- Holds a copper nozzle round a laser beam, presses it onto the joint and feeds it argon.
- Datum: the beam's axis and the foot's underside.
- Nozzle: neck with M16 × 1 thread, screwed in from below; a rim of 26 mm seats on the underside. Its gas jets begin just above the rim, about 10 mm from the axis. It wears and is changed often.
- A sprung block behind pushes the foot down. Its front face is 54 from the axis and its lower edge 30 up; M4 threads at ±7, 50 up.
- Needle valve for the argon: M8 thread, upright, body 26 across. Above the foot, 15 mm round the axis must stay free for the beam.
- Force: 126 N upward on the axis.
- Heat and spatter; argon at about 0.1 bar.
- 100 a year.

The nozzle is changed often, so its fine thread decides the material. Brass takes a clean M16 × 1, doesn't gall on copper, and carries heat away. I mill the foot from solid.

It is an L. The toe, 20 mm thick, reaches from the nozzle back to an upright flange of 28 × 10 mm on the sprung block. The force acts 49 mm from the flange's middle: 6.2 N m, or 13 MPa at its root. The two M4 screws share about 680 N.

Gas has to arrive all round the neck, so a gallery 23 mm wide and 8 high surrounds it. The nozzle's rim closes this from below on a land 1.5 mm wide. The valve stands 30 mm to the side, so its body stays 17 mm off the axis. Below it a drilled way meets a 3.3 mm cross hole into the gallery, and the cross hole's outer end is threaded M4 for a plug.

The part in FreeCAD (millimetres):

```python
"""Press foot. Shield gas comes down into the lug and crosses to a gallery round the nozzle's neck."""

import FreeCAD as App
import Part
from FreeCAD import Vector

UP, DOWN = Vector(0, 0, 1), Vector(0, 0, -1)
RIGHT = Vector(1, 0, 0)
FRONT = Vector(0, -1, 0)


def pair(a, about=0):
    """Two places, a to each side."""
    return (about - a, about + a)


def grid(xs, ys, zs):
    """Every point that these coordinates make; each is a number or several."""
    xs, ys, zs = [(v,) if isinstance(v, (int, float)) else v for v in (xs, ys, zs)]
    return [Vector(x, y, z) for x in xs for y in ys for z in zs]


TAP_DRILL = {3: 2.5, 4: 3.3, 5: 4.2, 6: 5, 8: 6.8}
CLEARANCE = {3: 3.4, 4: 4.5, 5: 5.5, 6: 6.6, 8: 9}
PIN_Y = 73
SPRING_BLOCK = (60, 38, 72)
FOOT_T = 10
TOE_T = 20
FOOT_SCREWS = (pair(7), 50)
GAS_X = -30
GAS_WAY_Z = 5
NOZZLE_THREAD = 16
GALLERY_D = 23
GALLERY_H = 8


def holes(points, way, d, depth):
    return [Part.makeCylinder(d / 2, depth, p, way) for p in points]


def plate(points, thickness):
    """A polygon extruded up from z = 0; a third number rounds that corner."""
    corners = [Vector(p[0], p[1], 0) for p in points]
    solid = Part.Face(Part.makePolygon(corners + corners[:1])).extrude(UP * thickness)
    for radius in sorted({p[2] for p in points if len(p) > 2}):
        at = [Vector(p[0], p[1], thickness / 2) for p in points if p[2:] == (radius,)]
        edges = [e for e in solid.Edges if any((e.CenterOfMass - c).Length < 1e-6 for c in at)]
        solid = solid.makeFillet(radius, edges)
    return solid


ORIGIN = grid(0, 0, 0)

back = PIN_Y - SPRING_BLOCK[1] / 2
toe = plate([(14, back), (-14, back), (-14, 12, 9), (GAS_X - 14, 12, 4), (GAS_X - 14, -14, 4), (14, -14, 4)], TOE_T)
upright = Part.makeBox(28, FOOT_T, FOOT_SCREWS[1] + 10 - TOE_T, Vector(-14, back - FOOT_T, TOE_T))
foot = toe.fuse(upright).removeSplitter()

cuts = holes(grid(FOOT_SCREWS[0], back, FOOT_SCREWS[1]), FRONT, CLEARANCE[4], FOOT_T)
cuts += holes(ORIGIN, UP, NOZZLE_THREAD, TOE_T)
cuts += holes(ORIGIN, UP, GALLERY_D, GALLERY_H)
cuts += holes(grid(GAS_X, 0, TOE_T), DOWN, 8, 10)
cuts += holes(grid(GAS_X, 0, TOE_T), DOWN, TAP_DRILL[8], TOE_T - GAS_WAY_Z + 2)
cuts += holes(grid(GAS_X - 14, 0, GAS_WAY_Z), RIGHT, TAP_DRILL[4], 8 - GAS_X)
cuts += holes(grid(GAS_X - 14, 0, GAS_WAY_Z), RIGHT, 4, 7)
for hole in cuts:
    foot = foot.cut(hole)

result = foot.removeSplitter()
Part.show(result)
```
